Between a robot's chassis and the electrics box on top, this plate closes the box's floor and carries its power gear, 50 a year, in damp air, under about 1.5 kN. From the robot's centre (x forward, y left), the chassis has M6 threads at x 0, ±290, y ±236, between skirts 504 apart; the box ends at x -405 with 35 mm corners, batteries reach x 412, and two walls need M8 screws at x -314 and 124, y 0, ±100. A control tray needs M4 at (-240, -206), (50, -206) and M5 at (-240, 34), (50, 34); cable frames need openings 112 x 36 at (34, 72) and 65 x 36 at (-248, 73), with M5 on 130 x 35 and 83 x 32; M4 pairs hold units at (-12, 205) ±107, (-12, 150) ±77, (-140, 88) ±42, (-255 and -172, 140 and 205) ±32, all along x, and (-65, 85) ±25 along y.

Nearly everything here is screwed down from above, and nuts underneath would be out of reach once the plate is on the chassis. So the plate itself holds the threads. At 8 mm thick it gives the M8 wall screws a full diameter of thread, and the M4 and M5 screws more than that.

6061-T6 holds threads well and needs no coating in damp air. The outline and openings are laser cut, then the holes are drilled and tapped in a jig; the plate stays flat, with no folds.

It measures 820 x 500 mm. The width leaves 2 mm to each skirt. The length puts a floor under the batteries in front and reaches 5 mm past the box behind, where the corners have the box's 35 mm radius. The front corners are rounded by 6 mm. The six chassis holes are 7 mm for M6, which takes up the error of a welded chassis.

The part in FreeCAD (millimetres):

```python
"""Base plate, in its place on the robot: x and y run from the robot's centre, z from the floor."""

import FreeCAD as App
import Part
from FreeCAD import Vector

SLAB = 8
CLEAR = {3: 3.4, 4: 4.8, 5: 5.8, 6: 7, 8: 9}  # clearance holes, ISO 273; coarse from M4 to M6, for folded and welded work
THUMB_D = 4
KEEPER_D = 5
ROOF_Z = 296
BASE_X, BASE_Y, BASE_SCREW_X, BASE_SCREW_Y = 410, 250, (-290, 0, 290), 236
BOX_X = 334
CARRIER_SCREW_X = (-240, 50)
THUMB_Y = -206
KEEPER_Y = 34
DOCK_WALL_X = 144
WALL_SCREW_IN = 20
WALL_SCREW_Y = (-100, 0, 100)
CORNER_R = 35
UNIT_FOOT = 14
FUSE_BLOCK = (200, 50, 35)
CONTACTOR = (50, 50, 55)
PRECHARGE = (70, 40, 35)
BUSBAR = (140, 30, 25)
GYRO = (36, 36, 16)
BASE_ENTRY_WAY, BASE_ENTRY_PITCH = (112, 36), (130, 35)
REAR_ENTRY_WAY, REAR_ENTRY_PITCH = (65, 36), (83, 32)
SIGNS = (1, -1)
OVER = 1  # the cutting tools stand out this far above and below the plate


def holes(places, d):
    """Cylinders through the plate at each place."""
    return [Part.makeCylinder(d / 2, SLAB + 2 * OVER, Vector(x, y, ROOF_Z - OVER)) for x, y in places]


def upright_edges(shape):
    return [e for e in shape.Edges if abs(e.CenterOfMass.z - (ROOF_Z + SLAB / 2)) < 0.1]


def window(place, size, r):
    """A rounded window through the plate, centred on the place."""
    corner = Vector(place[0] - size[0] / 2, place[1] - size[1] / 2, ROOF_Z - OVER)
    box = Part.makeBox(size[0], size[1], SLAB + 2 * OVER, corner)
    return box.makeFillet(r, upright_edges(box))


def unit_feet(place, unit):
    return [(place[0] + s * (unit[0] + UNIT_FOOT) / 2, place[1]) for s in SIGNS]


def entry_screws(place, pitch):
    return [(place[0] + e * pitch[0] / 2, place[1] + s * pitch[1] / 2) for e in SIGNS for s in SIGNS]


BASE_SCREWS = [(x, s * BASE_SCREW_Y) for s in SIGNS for x in BASE_SCREW_X]
END_WALL_SCREWS = [(WALL_SCREW_IN - BOX_X, y) for y in WALL_SCREW_Y]
DOCK_WALL_SCREWS = [(DOCK_WALL_X - WALL_SCREW_IN, y) for y in WALL_SCREW_Y]
WALL_SCREWS = END_WALL_SCREWS + DOCK_WALL_SCREWS
THUMB_SCREWS, KEEPERS = [(x, THUMB_Y) for x in CARRIER_SCREW_X], [(x, KEEPER_Y) for x in CARRIER_SCREW_X]
FUSE_BLOCK_AT, BUSBAR_AT, PRECHARGE_AT = (-12, 205), (-12, 150), (-140, 88)
CONTACTORS = [(-255, 205), (-172, 205), (-172, 140), (-255, 140)]  # two main, lamps, charge
GYRO_AT = (-65, 85)
GYRO_SCREWS = [(GYRO_AT[0], GYRO_AT[1] + s * (GYRO[0] + UNIT_FOOT) / 2) for s in SIGNS]  # the gyro is turned by 90 degrees
BASE_ENTRY_AT = (34, 72)
REAR_ENTRY_AT = (-248, 73)
PLATE_UNIT_SCREWS = GYRO_SCREWS + [foot for place, unit in [(FUSE_BLOCK_AT, FUSE_BLOCK), (BUSBAR_AT, BUSBAR), (PRECHARGE_AT, PRECHARGE),
                                                            *[(c, CONTACTOR) for c in CONTACTORS]] for foot in unit_feet(place, unit)]
BASE_ENTRY_SCREWS = entry_screws(BASE_ENTRY_AT, BASE_ENTRY_PITCH) + entry_screws(REAR_ENTRY_AT, REAR_ENTRY_PITCH)

plate = Part.makeBox(2 * BASE_X, 2 * BASE_Y, SLAB, Vector(-BASE_X, -BASE_Y, ROOF_Z))
plate = plate.makeFillet(CORNER_R, [e for e in upright_edges(plate) if e.CenterOfMass.x < 0.1 - BASE_X])
plate = plate.makeFillet(6, [e for e in upright_edges(plate) if e.CenterOfMass.x > BASE_X - 0.1])

cuts = [window(BASE_ENTRY_AT, BASE_ENTRY_WAY, 3), window(REAR_ENTRY_AT, REAR_ENTRY_WAY, 3)]
cuts += holes(BASE_ENTRY_SCREWS, 5)
cuts += holes(BASE_SCREWS, CLEAR[6])
cuts += holes(WALL_SCREWS, 8)
cuts += holes(PLATE_UNIT_SCREWS, 4)
cuts += holes(THUMB_SCREWS, THUMB_D)
cuts += holes(KEEPERS, KEEPER_D)

result = plate.cut(cuts)
Part.show(result)
```
